Cables leave a robot's frame through an open trunk on its left side, and we need a light cover over it. Positions are from the robot's vertical axis (x, forward) and the floor (z, up). The trunk's milled rim follows a band stretched round three circles: radius 54 mm at (0, 362), 92 at (150, 486.5) and 60 at (8, 490). The rim is 14 mm wide, but the seats of two cable glands cut its outer edge back, which leaves 10 mm at the front and about 12 mm at the rear. The iron can be drilled and tapped to suit.

The cables bulge up to 38 mm above the rim and must not be pinched. A foam gasket, 2 mm thick, goes between and should be squeezed to 1.25 mm, no more. The robot stands in coolant spray and is to reach IP67. Fitters take the cover off for service. Nothing outside limits its height. 1,200 a year.

At 1,200 a year a mould for one simple dome is worth having, so this is ABS, 3 mm thick, with 3° of draft on its walls. The dome stands 52 mm high and leaves 49 mm inside, which clears the cables by more than 10 mm. Its top edge is rounded to 24 mm.

A flat flange, 13.5 mm wide, covers the gasket. It is 3.75 mm thick, and that figure matters. Steel bushes 5 mm long stand in its holes and bear on the iron, so 1.25 mm is left for the foam however hard the screws are tightened. The bushes also keep the screws' force off the plastic, which would creep.

Twelve M5 screws run round the flange, 7 mm from the edge and about 72 mm apart, to press the gasket evenly. The 7.2 mm holes let the 7 mm bushes drop in.

CAD program (CadQuery, mm):

```python
"""Frame cover. x is the brief's x, y is its height turned over (y = -z), and z runs outward from the flange's underside."""

import math
import cadquery as cq

SHOULDER_X, SHOULDER_Z = 150, 486.5
DRAFT = 1.5
GASKET_GAP = 1.25


def polar(radius, angle, centre=(0, 0)):
    return centre[0] + radius * math.cos(math.radians(angle)), centre[1] + radius * math.sin(math.radians(angle))


def inset(circles, by):
    return [(u, v, r - by) for u, v, r in circles]


def outline(circles):
    """A band stretched round circles (u, v, r), which are listed counter-clockwise."""
    following = circles[1:] + circles[:1]
    ends = [
        math.degrees(math.atan2(d[1] - c[1], d[0] - c[0]) - math.acos((c[2] - d[2]) / math.dist(c[:2], d[:2])))
        for c, d in zip(circles, following)
    ]
    band = cq.Workplane("XY").moveTo(*polar(circles[0][2], ends[-1], circles[0]))
    for c, after, start, end in zip(circles, following, ends[-1:] + ends[:-1], ends):
        middle = start + (end - start) % 360 / 2
        band = band.threePointArc(polar(c[2], middle, c), polar(c[2], end, c)).lineTo(*polar(after[2], end, after))
    return band.close()


def spaced(circles, count, first):
    """Points evenly spaced along an outline; first is a share of their pitch."""
    rim = outline(circles).val()
    return [rim.positionAt((first + k) / count).toTuple()[:2] for k in range(count)]


def slab(circles, height, edge=0, draft=DRAFT):
    """A body with that outline at its foot, which narrows by its draft toward the top, where its edge is rounded."""
    body = outline(circles).extrude(height, taper=draft)
    return body.faces(">Z").edges().fillet(edge) if edge else body


SHOULDER = (SHOULDER_X, SHOULDER_Z)
TRUNK = [(*SHOULDER, 92), (8, 490, 60), (0, 362, 54)]  # cable trunk: x, height and radius
TRUNK_SCREWS = spaced(inset(TRUNK, 7), 12, 0.75)
COVER_HEIGHT, COVER_EDGE = 52, 24
DOME_WALL, DOME_FLANGE = 3, 13.5
BUSH_LENGTH = 5
BUSH_HOLE = 7.2
DOME_RIM = BUSH_LENGTH - GASKET_GAP

# The cover as seen from outside the robot, with y pointing down.
cover = [(u, -v, r) for u, v, r in reversed(TRUNK)]
screws = [(u, -v) for u, v in TRUNK_SCREWS]

# Outside: flange and dome, with a fillet in the seam between them
outside = slab(cover, DOME_RIM).union(slab(inset(cover, DOME_FLANGE), COVER_HEIGHT, COVER_EDGE, draft=3))
seam = outside.faces("|Z").faces(">Z[1]").val().innerWires()[0]
outside = outside.newObject(seam.Edges()).fillet(DOME_WALL / 2)

inside = slab(inset(cover, DOME_FLANGE + DOME_WALL), COVER_HEIGHT - DOME_WALL, COVER_EDGE - DOME_WALL, draft=3)
holes = cq.Workplane("XY").pushPoints(screws).circle(BUSH_HOLE / 2).extrude(BUSH_LENGTH)

result = outside.cut(inside).cut(holes)
```
